Two hundred a year of a light upright support are wanted for a drone's wing, to hold its 0.8 mm plastic skins fair in gusts and hot sun between the spar cap, about 35 mm ahead, and the next support, about 33 mm behind. It runs straight outward from the face of a boom mounting to a servo's frame 519 mm away, where it should not touch; the skins' insides lie 26 mm above and 12 mm below the chord plane at the inner end, and 20 and 9 mm at the outer. A rib 2 mm thick crosses it 316 mm from the inner end and is slotted from below to mid-height, and the place is dry.

The skin's air load on this line is tiny, about 950 Pa × 35 mm = 33 N a metre. The support's real work is to keep two thin skins from buckling when they warm, so it needs height and continuous edges but very little section.

It is cut by laser from 1.5 mm birch plywood, with both long edges curved to the skins and 0.1 mm left for glue. The height falls from 38 to about 28 mm. The length is 518 mm, which stops 1 mm short of the servo's frame.

A slot 2.3 mm wide, open at the top, makes the half lap with the rib, so the two lock without fittings. Eleven round-ended slots take out the middle of the web. They leave 8 mm posts between them and bands of about 5.7 mm along each skin, where the glue needs a backing.

The model, in build123d:

```python
"""Middle stringer, drawn lying flat: x runs outward from the drone's centre plane, so that the inner end is at x = 673.6; y points up from the chord plane, and z is the thickness."""

import math
from build123d import *

BOND = 0.1
SKIN = 0.8
PLY = 3
RIB = 2
ROOT, TIP = 77, 2002.5
WING_PLAN = [  # x, leading edge, trailing edge
    (60, 196, -336), (100, 188, -303), (150, 178, -270), (200, 167, -243), (260, 151, -218), (325, 139, -198), (390, 131, -185),
    (460, 126.5, -177), (650, 115, -168), (1250, 78.5, -140), (1800, 45, -114), (1850, 40, -111.5), (1885, 30, -110), (1915, 13, -109),
    (1945, -12, -108), (1970, -42, -107), (1990, -73, -106), (TIP, -97, -105)]
SPAR_Y, SPAR_END = 10, 1800  # the spar lies where the wing is thickest
ROOT_THICK, END_THICK, UPPER_SHARE = 55, 21.5, 0.68
AILERON = (1000, -97, 2.2, 1.6, 750, 1, 4.1)  # hinge x, y, z, sweep, length, end gap, slope of its flat underside
BOOM_X = 651
JOINER = (35, 31, 1000)
REAR_JOINER = (16, 13, 470)
END_FLOAT = 3
WING_RIBS = (117, REAR_JOINER[2] / 2 + END_FLOAT + RIB / 2, JOINER[2] / 2 + END_FLOAT + PLY / 2, 990, 1400, 1765)
STRINGER = 1.5
MIDDLE_LINE = (-36, 0.4)
CABLE_HOLE = 12
BLOCK_W = 45
AILERON_HORN = 250
LINK = 46
SERVO_BAY = (-56, 14, 13.2, 69)


def smooth(rows, x):
    """The row at x, on curves through the given rows that never overshoot them."""
    k = max(0, min(len(rows) - 2, sum(r[0] <= x for r in rows) - 1))
    step = lambda i: rows[i + 1][0] - rows[i][0]
    t, out = (x - rows[k][0]) / step(k), []
    for c in range(1, len(rows[0])):
        rate = lambda i: (rows[i + 1][c] - rows[i][c]) / step(i)

        def slope(i):
            if i in (0, len(rows) - 1):
                return rate(min(i, len(rows) - 2))
            a, b = 2 * step(i) + step(i - 1), step(i) + 2 * step(i - 1)
            return (a + b) / (a / rate(i - 1) + b / rate(i)) if rate(i - 1) * rate(i) > 0 else 0

        out.append((1 - t) ** 2 * ((1 + 2 * t) * rows[k][c] + t * step(k) * slope(k)) + t * t * ((3 - 2 * t) * rows[k + 1][c] + (t - 1) * step(k) * slope(k + 1)))
    return out


def steps(a, b, count):
    return [a + (b - a) * k / count for k in range(count + 1)]


def spot(place, x=0, y=0, z=0):
    return (place * Pos(x, y, z)).position


def lines(*points):
    return [Edge.make_line(a, b) for a, b in zip(points, points[1:])]


def curve(points, tangents=None):
    return Edge.make_spline([Vector(p) for p in points], tangents, parameters=list(range(len(points))), scale=False)


def wing_row(x):
    """Leading edge, crest, trailing edge, height and depth of the wing at x."""
    lead, trail = smooth(WING_PLAN, x)
    thick, crest = ROOT_THICK + (END_THICK - ROOT_THICK) * (x - ROOT) / (SPAR_END - ROOT), SPAR_Y
    end_lead, end_trail = smooth(WING_PLAN, SPAR_END)
    if x > SPAR_END:
        out = (x - SPAR_END) / (TIP - SPAR_END)
        share = (end_lead - SPAR_Y) / (end_lead - end_trail) + 0.15 * out
        crest, thick = lead - share * (lead - trail), thick + (4.8 - thick) * out ** 3
    return lead, crest, trail, thick * UPPER_SHARE, thick * (1 - UPPER_SHARE)


def nose(c, share):
    """Height of the nose over its greatest, at c of the way from crest to leading edge. The flatter side is fuller, so that its radius comes nearer to the other's."""
    return math.sqrt(max(1 - c * c, 0)) * (1 + 3.3 * max(0.5 - share, 0) * c ** 4)


def foil_z(row, x, y, side, inset=0):
    """The aerofoil: a round nose and crest, and a straight run to the trailing edge."""
    lead, crest, trail, up, down = row(x)
    h = up if side > 0 else down
    if y >= crest:
        return side * (h - inset) * nose((y - crest) / (lead - inset - crest), h / (up + down))
    s = (crest - y) / (crest - trail - min(inset, SKIN))
    return side * (SKIN - inset + (h - SKIN) * (1 - s * s / 0.64 if s < 0.4 else 1.25 * (1 - s)))


def hinge_place(flap):
    """x runs outward along the hinge, y forward."""
    return Pos(*flap[:3]) * Rot(0, 0, flap[3])


def window(w, h, r, place=Pos()):
    return place * Face(Wire.make_rect(w, h).fillet_2d(r, Wire.make_rect(w, h).vertices()))


def disc(d, x=0, y=0):
    return Pos(x, y) * Face(Wire.make_circle(d / 2))


AILERON_BAY = hinge_place(AILERON) * Pos(AILERON_HORN)
LINING = SKIN + BOND
BLOCK_FACES = (BOOM_X - BLOCK_W / 2, BOOM_X + BLOCK_W / 2)


def lap(at, z, thick, side):
    """The slot of a half lap, which opens upward (side 1) or downward from the height z."""
    return window(thick + 2 * BOND, 40, 0.1, Pos(at, z + side * 20))


def foil_middle(x, y):
    return (foil_z(wing_row, x, y, 1) + foil_z(wing_row, x, y, -1)) / 2


def line_y(line, x):
    return line[0] + x * math.tan(math.radians(line[1]))


def line_place(line):
    return Pos(0, line[0]) * Rot(0, 0, line[1])


def web(row, place, start, stop, thick, holes=(), inset=LINING):
    """An upright strip between the skins; the x axis of place runs along it, in the middle of its thickness."""
    height = lambda x, s: s * min(abs(foil_z(row, p.X, p.Y, s, inset)) for p in (spot(place, x, t * thick / 2) for t in (1, -1))) - place.position.Z
    top, bottom = (curve([(x, height(x, s), 0) for x in steps(start, stop, 12)]) for s in (1, -1))
    with BuildPart() as piece:
        with BuildSketch():
            add(Face(Wire([top, bottom, *lines(top @ 0, bottom @ 0), *lines(top @ 1, bottom @ 1)])))
            if holes:
                add(holes, mode=Mode.SUBTRACT)
        extrude(amount=thick / 2, both=True)
    return piece.part


SERVO_FRAME_ENDS = [spot(AILERON_BAY, u, LINK + 6).X for u in SERVO_BAY[:2]]
line = MIDDLE_LINE
start = BLOCK_FACES[1]
stop = SERVO_FRAME_ENDS[0] - 1
inset = LINING
cables = ()

run, ribs = 1 / math.cos(math.radians(line[1])), [x for x in WING_RIBS if start < x < stop]
middle = lambda x: foil_middle(x, line_y(line, x))
depth = lambda x: 2 * (foil_z(wing_row, x, line_y(line, x), 1, inset) - middle(x))
holes = [*(lap(x * run, middle(x), (PLY if x == WING_RIBS[2] else RIB) + BOND, 1) for x in ribs), *(disc(CABLE_HOLE, x * run, middle(x)) for x in cables)]
ends = [start, *ribs, cables[0] - CABLE_HOLE / 2 if cables else stop]
for a, b in zip(ends, ends[1:]):
    count = max(round((b - a - 8) / 44), 1)
    pitch = (b - a - 8) / count
    for x in (a + 4 + (k + 0.5) * pitch for k in range(count)):
        if (high := round(depth(x + pitch / 2) - 11)) > 4 and pitch > 14:
            holes.append(window(pitch - 8, high, min(pitch - 8, high) / 2 - 0.1, Pos(x * run, middle(x))))

result = web(wing_row, line_place(line), start * run + BOND, stop * run - BOND, STRINGER, holes, inset)
```
